- Skeleton of a camera barrel that tilts under a quadcopter's nose; it also takes 0.4 W of heat from the camera.
- Datum: tilt axis (x, left positive), x = 0 in the craft's middle; the camera looks toward -y.
- Camera: board 10 wide, 9 high, centred at x 0.9, its back at y 2.8. It must sit square.
- Motor: face at x -7.2, spigot 5.0 x 1.1 with a flat 1.9 from the axis; 4 mN m peak.
- Bearing 4 x 7 x 2, outer face at x 11.1. The camera's cable and its 2.2 x 1.1 plug pass through it.
- Fixed stop pin, 1.5 across, 6.0 from the axis, reaching in to x 9.8. It stands where the lens looks at mid-travel. Travel is 145°, and the pin stops it 3° past each end.
- Barrel shells: bore radius 7.0, x ±11.1, open at the back.
- 300,000 a year.

One piece has to align the motor, bearing and camera and also shed heat, so it is die-cast aluminium A380, painted black with the seats masked.

Two flanges of 13.8 diameter fit the barrel's bore with 0.1 to spare. Between them stands a plate 1.1 thick, whose front face carries the camera. Two ledges, 1.0 high, hold the board's upper and lower edges square. Behind the plate are seven fins, 1.15 thick at 2.1 pitch, in the barrel's open back.

The motor flange has a 5.1 hole with a flat, so torque does not rest on glue alone. At the other end only the bearing's seat is milled, to 7.04 and 2.0 deep, because a cast bore would not align it well enough. Behind it a 5.9 opening supports the outer ring and lets the plug through.

The bearing flange's rim is cut away round the stop pin. The ends of the gap meet the pin 3° past the travel.

The inner face of the boss behind the bearing is 7.4 long in the direction of draw. Without draft on it and in the two cored holes, the casting would drag on the die. Each has 1°, as the flanges' inner faces have: the boss is 0.13 thicker at the plate, where the camera leaves room, and the holes widen outward, the motor's from 5.10 to 5.14.

The model, in CadQuery:

```python
"""Camera mount."""

from math import cos, radians, sin
import cadquery as cq

WALL = 1.0
GAP = 0.1
SIDES = (1, -1)
AIM_UP, AIM_DOWN, LEAN = 15, 90, 20  # the camera is aimed against the horizon while the craft leans
PITCH_UP, PITCH_DOWN = AIM_UP + LEAN, AIM_DOWN + LEAN
BARREL_R, BARREL_HALF = 8.0, 11.1
BARREL_BORE = BARREL_R - WALL
LENS_X = 0.9
CAMERA_BOARD = (10.0, 9.0)
MOUNT_X, MOUNT_PLATE, MOUNT_FIN, MOUNT_FINS = (-7.2, -6.1, 9.8), (2.8, 3.9), 1.15, (-4.45, 2.1, 7)
SPIGOT_D = 5.0
SPIGOT_FLAT = 1.9
IDLER_D = 7.0
IDLER_W = 2.0
IDLER_LAND = 5.9
BOND = 0.04
STOP_D = 1.5
STOP_R = 6.0
OVERTRAVEL = 3


def about(centre, size):
    return centre - size / 2, centre + size / 2


def stop_gap(start, end):
    """The gap in the idler flange's rim, whose ends meet the stop pin a few degrees past the travel."""
    half = radians((PITCH_DOWN + PITCH_UP) / 2 + OVERTRAVEL) + STOP_D / 2 / STOP_R
    y, z = -2 * BARREL_R * cos(half), 2 * BARREL_R * sin(half)
    plane = cq.Workplane("YZ", origin=(start, 0, 0))
    sector = plane.polyline([(0, 0), (y, z), (-2 * BARREL_R, z), (-2 * BARREL_R, -z), (y, -z)]).close().extrude(end - start)
    return sector.cut(plane.circle(STOP_R - STOP_D / 2 - 0.25).extrude(end - start))


def spigot_core():
    """The core of the hole for the pitch rotor's spigot, with the flat that drives the mount; it widens outward, so that it draws."""
    outer, end = MOUNT_X[0], MOUNT_X[1] + 0.2
    low = SPIGOT_FLAT + GAP / 2
    core = cq.Workplane("YZ", origin=(outer, 0, 0)).circle((SPIGOT_D + GAP + 0.04) / 2).extrude(end - outer, taper=1)
    flat = (
        cq.Workplane("ZY", origin=(end, 0, 0))
        .moveTo(0, (low + SPIGOT_D) / 2)
        .rect(2 * SPIGOT_D, SPIGOT_D - low)
        .extrude(end - outer, taper=1)
    )
    return core.cut(flat)


def camera_mount_casting():
    """A finned plate between two flanges, with two ledges that set the camera level, as it leaves the die."""
    outer, inner, idler = MOUNT_X
    front, back = MOUNT_PLATE
    tall, first, pitch, count = 4 * BARREL_R, *MOUNT_FINS
    mount = cq.Workplane("YZ", origin=(outer, 0, 0)).circle(BARREL_BORE - GAP).extrude(BARREL_HALF - outer)
    mount = mount.cut(
        cq.Workplane("ZX", origin=(0, -BARREL_R, 0))
        .moveTo(0, (inner + idler) / 2)
        .rect(tall, idler - inner + 0.3)
        .extrude(BARREL_R + front, taper=1)
    )

    seat = CAMERA_BOARD[1] / 2 + BOND
    mount = mount.union(
        cq.Workplane("XZ", origin=(0, front, 0))
        .pushPoints([(LENS_X, side * (seat + 0.55)) for side in SIDES])
        .rect(CAMERA_BOARD[0] - 1, 1.1)
        .extrude(WALL, taper=2)
    )

    walls = [inner, *(x for k in range(count) for x in about(first + k * pitch, MOUNT_FIN)), idler]
    for a, b in zip(walls[::2], walls[1::2]):
        mount = mount.cut(
            cq.Workplane("XZ", origin=(0, BARREL_R, 0))
            .moveTo((a + b) / 2, 0)
            .rect(b - a + 0.14, tall)
            .extrude(BARREL_R - back, taper=1)
        )

    boss, land = IDLER_D / 2 + 1.1, BARREL_HALF - IDLER_W - WALL
    boss_outline = (
        cq.Sketch()
        .polygon([(-boss, -boss), (front, -boss - GAP), (front, boss + GAP), (-boss, boss), (-boss, -boss)])
        .vertices("<X")
        .fillet(boss)
    )
    mount = mount.union(
        cq.Workplane("YZ", origin=(land - 0.2, 0, 0)).placeSketch(boss_outline).extrude(idler + 0.5 - (land - 0.2))
    )
    # gives the boss's inner face its draft
    mount = mount.cut(
        cq.Workplane("ZX", origin=(0, -BARREL_R, 0))
        .moveTo(0, land - 0.47)
        .rect(tall, 1.06)
        .extrude(BARREL_R + front, taper=1)
    )

    mount = mount.cut(stop_gap(idler - 0.5, BARREL_HALF)).cut(spigot_core())
    # narrows to the land's size at the bearing's seat
    return mount.cut(
        cq.Workplane("ZY", origin=(BARREL_HALF, 0, 0))
        .circle((IDLER_LAND + 0.07) / 2)
        .extrude(BARREL_HALF - (land - 0.2), taper=1)
    )


def make_camera_mount():
    """The casting, with the idler bearing's seat milled."""
    face = cq.Workplane("ZY", origin=(BARREL_HALF, 0, 0))
    return (
        camera_mount_casting()
        .cut(face.circle((IDLER_D + BOND) / 2).extrude(IDLER_W))
        .cut(face.circle((IDLER_D + 0.4) / 2).extrude(0.2, taper=45))
    )


result = make_camera_mount()
```
